- Keeps a focusing slide at the height where the user leaves it, and takes up its play.
- It lies in a recess in the guide: 13.9 mm long overall, 2.6 mm wide with fully round ends, 0.7 mm deep. The recess runs along the slide's travel.
- The slide's flat back passes 0.1 mm above the guide's surface.
- Wanted: about 4 N on the slide, at the middle of the recess. The slide and its sight weigh roughly 0.2 N.
- The slide moves 10 mm. At the top, its end is only 1 mm past the middle of the recess.
- Outdoors, near a magnetic needle.
- 300 a year, without forming dies.

A single bowed leaf fits this shallow recess and presses at its crown, which stays under the slide even at the top of the travel. Phosphor bronze is springy and non-magnetic. A strip 0.3 mm thick and 2.3 mm wide is laser-cut and rolled to a curve, with no die.

The leaf is 12 mm long. Its square corners clear the recess's round ends by about 0.2 mm lengthwise, so it can lengthen as it flattens.

Its stiffness is 48EI/L³ = 16 N/mm. Rolled to a free bow of 0.75 mm, it is pressed down by 0.25 mm in the 0.8 mm space, which gives 4 N. The bending stress is then 4 x 12/4 N mm over a section modulus of 0.0345 mm³, about 350 MPa. That suits spring-temper strip but not soft bronze.

The model shows the leaf free, with its bow of 0.75 mm. Rolled to a bow of only 0.6 mm, it would be pressed down by 0.1 mm and give 1.6 N.

The model, in CadQuery:

```python
"""Slide spring. A bowed leaf along y, its ends on z = 0.
Drawn free, with the bow of 0.75 mm to which it is rolled."""

import cadquery as cq

LEAF_L = 12
LEAF_W = 2.3
LEAF_T = 0.3
RECESS_DEEP = 0.7
LEAF_PRESS = 0.25  # the slide presses the crown down so far
LEAF_BOW = RECESS_DEEP + 0.1 + LEAF_PRESS - LEAF_T
LEAF_R = LEAF_L**2 / 8 / LEAF_BOW + LEAF_BOW / 2

# the ends are cut square to the bow, so the outer corners lie further out
END_Y = LEAF_L / 2 * (1 + LEAF_T / LEAF_R)
END_Z = (LEAF_R - LEAF_BOW) * LEAF_T / LEAF_R

result = (
    cq.Workplane("YZ")
    .moveTo(-LEAF_L / 2, 0)
    .threePointArc((0, LEAF_BOW), (LEAF_L / 2, 0))
    .lineTo(END_Y, END_Z)
    .threePointArc((0, LEAF_BOW + LEAF_T), (-END_Y, END_Z))
    .close()
    .extrude(LEAF_W / 2, both=True)
)
```
